The steel pedestal of a mobile robot has a hand opening in one wall, through which it is bolted down and its plugs are reached. Design the cover for that opening. Measure from the opening's centre, x level and y up.

- The opening is 260 x 140 mm with 15 mm corner radii, in a flat wall 3 mm thick.
- The wall has six M4 threads, at x = -138, 0 and 138 and y = ±78.
- A cable fitting beside it leaves room to x = 161. The wall runs from y = -109 to 102.
- It carries no load but knocks from people and trolleys.
- It is taken off a few times in the pedestal's life, with a hand tool.
- It is used indoors, and need not seal against water.
- 1500 are needed a year.

A flat plate on the outside of the wall does the job; a hinged door would add pieces for something opened a few times. I cut it by laser from 3 mm S235, stiff enough for knocks, then tumble it to take the burrs off and powder coat it.

The plate measures 292 x 172 mm, so it laps the opening by 16 mm all round and ends at x = 146, 15 mm short of the room that the cable fitting leaves. Six Ø4.5 holes match the wall's M4 threads. They lie in the middle of the lap, 8 mm from the plate's edge, which leaves 5.75 mm of steel outside each hole. The corners have an 8 mm radius, so that nobody catches on them. There is no gasket, as no sealing is asked for.

The model, in build123d:

```python
"""Pedestal hatch."""

from build123d import *

CLEAR = {2: 2.4, 2.5: 2.9, 3: 3.4, 4: 4.5, 5: 5.5, 6: 6.6, 8: 9.0, 10: 11.0}
SHEET_T = 3
HATCH = (260, 140, 15)
HATCH_LAP = 16
HATCH_SCREWS = [(i * (HATCH[0] + HATCH_LAP) / 2, k * (HATCH[1] + HATCH_LAP) / 2) for i in (-1, 0, 1) for k in (-1, 1)]

with BuildPart() as hatch:
    with BuildSketch():
        RectangleRounded(HATCH[0] + 2 * HATCH_LAP, HATCH[1] + 2 * HATCH_LAP, HATCH_LAP / 2)
        with Locations(*HATCH_SCREWS):
            Circle(CLEAR[4] / 2, mode=Mode.SUBTRACT)
    extrude(amount=SHEET_T)

result = hatch.part
```
